- Encloses the belt that drives a robot's brush from a parallel shaft, at the end of the brush's hood, and carries that shaft's bearing.
- Datum: the brush's axis on the hood's end plate; x points to the second shaft.
- Shafts: 15 mm, axes 187.5 apart, ending 40 outside the plate. Pulleys are 51 across and start 12 outside the plate.
- The second shaft's bearing bolts to the plate side of the part: two M6, at x 161 and 214, with their heads, 3.3 high, inside the part.
- End plate: four M5, at x 48 and 84, y ±9. The part must shift 1 mm each way along x to tension the belt.
- Screw heads 3.3 high stand on the plate, out to 31.8 from the brush's axis.
- Belt pull: 420 N at most. The glass is 80 below the brush's axis.
- Spray and grit. The belt must be easy to reach. 600 a year, with no money for a mould.

Without a mould, I mill the case from acetal plate, which stays sound in spray and needs no paint.

The outline is a slot of radius 42 about both shafts, 42 deep, which covers the shaft ends by 2. It clears the glass by 38. The pocket has a radius of 32.5, so the pulleys run 7 clear. The 9.5 wall that remains has room for four M4 threads for a lid, the way in to the belt. The floor is 8 thick and carries the bearing; the heads of the bearing's screws end 0.7 short of the pulley.

Tensioning sets the holes. The four fixing holes are 7 for M5 screws, which gives 1 each way. The shaft holes are 18, so the brush's shaft stays clear when the case shifts.

A round relief in the back, 66 across and 4 deep, clears the screw heads even when the case is shifted. The pocket and holes are cut from one side and the relief from the other, so two set-ups do it.

CAD program (build123d, mm):

```python
"""Belt case. The brush's axis is at the origin, the countershaft's on x."""

import math
from build123d import *

BOTH = (1, -1)
PITCH = {4: 0.7, 5: 0.8, 6: 1, 8: 1.25, 16: 1.5, 24: 1.5}
TAP_DRILL = {4: 3.3, 5: 4.2, 6: 5, 8: 6.8, 16: 14.5, 24: 22.5}
CLEAR = {4: 4.5, 5: 5.5, 6: 6.6, 8: 9, 16: 16.4}
PULLEY_TEETH = 30
DRIVE_TEETH = 105
DRIVE_PITCH = 5
CENTRES = (DRIVE_TEETH - PULLEY_TEETH) * DRIVE_PITCH / 2
CASE_R, CASE_H, CASE_POCKET_R, CASE_FLOOR, CASE_RELIEF, CASE_RELIEF_D, CASE_SHAFT_HOLE, LID_THREAD = 42, 42, 32.5, 8, 4, 66, 18, 12
CASE_BOLTS, LID_BOLTS = ((48, 9), (48, -9), (84, 9), (84, -9)), [(CENTRES / 2 + a * 60, b * 37.25) for a in BOTH for b in BOTH]
CASE_BOLT_HOLE = 7
UNIT_BOLTS = 53


def tan(angle):
    return math.tan(math.radians(angle))


def outline(*corners, chamfers=False):
    """A face through corners (x, y) or (x, y, size); a size rounds that corner, or chamfers it."""
    points, ends = [Vector(*corner[:2]) for corner in corners], []
    for k, (corner, at) in enumerate(zip(corners, points)):
        size = corner[2] if len(corner) > 2 else 0
        back, on = (points[k - 1] - at).normalized(), (points[(k + 1) % len(points)] - at).normalized()
        half = math.acos(max(-1, min(1, back.dot(on)))) / 2
        cut = size if chamfers or not size else size / math.tan(half)
        crown = at + (back + on).normalized() * (size / math.sin(half) - size) if size and not chamfers else None
        ends.append((at + back * cut, crown, at + on * cut))
    edges = []
    for (start, crown, end), following in zip(ends, ends[1:] + ends[:1]):
        if start != end:
            edges.append(Edge.make_three_point_arc(start, crown, end) if crown else Edge.make_line(start, end))
        if end != following[0]:
            edges.append(Edge.make_line(end, following[0]))
    return Face(Wire(edges))


def pierce(places, d, depth=7):
    """Plain holes that reach depth to each side of the places."""
    with Locations(*places):
        Cylinder(d / 2, 2 * depth, mode=Mode.SUBTRACT)


def tap(places, d, depth):
    """Blind tapped holes, drilled three pitches deeper."""
    r, floor = TAP_DRILL[d] / 2, -depth - 3 * PITCH[d]
    hole = Solid.revolve(Plane.XZ * outline((0, 0), (d / 2, 0), (d / 2, -depth), (r, -depth), (r, floor), (0, floor - r / tan(70))), 360, Axis.Z)
    with Locations(*places):
        add(hole, mode=Mode.SUBTRACT)


UNIT_HOLES = [Pos(CENTRES + s * UNIT_BOLTS / 2, 0) for s in BOTH]

with BuildPart() as case:
    with BuildSketch():
        with Locations((CENTRES / 2, 0)):
            SlotCenterToCenter(CENTRES, 2 * CASE_R)
    extrude(amount=CASE_H)
    with BuildSketch(Plane.XY.offset(CASE_FLOOR)):
        with Locations((CENTRES / 2, 0)):
            SlotCenterToCenter(CENTRES, 2 * CASE_POCKET_R)
    extrude(amount=CASE_H, mode=Mode.SUBTRACT)
    pierce([Pos()], CASE_RELIEF_D, CASE_RELIEF)  # clears the heads of the brush bearing's screws
    pierce([Pos(), Pos(CENTRES, 0)], CASE_SHAFT_HOLE, CASE_FLOOR)
    pierce(UNIT_HOLES, CLEAR[6], CASE_FLOOR)
    pierce([Pos(*bolt) for bolt in CASE_BOLTS], CASE_BOLT_HOLE, CASE_FLOOR)
    tap([Pos(*bolt, CASE_H) for bolt in LID_BOLTS], 4, LID_THREAD)

result = case.part
```
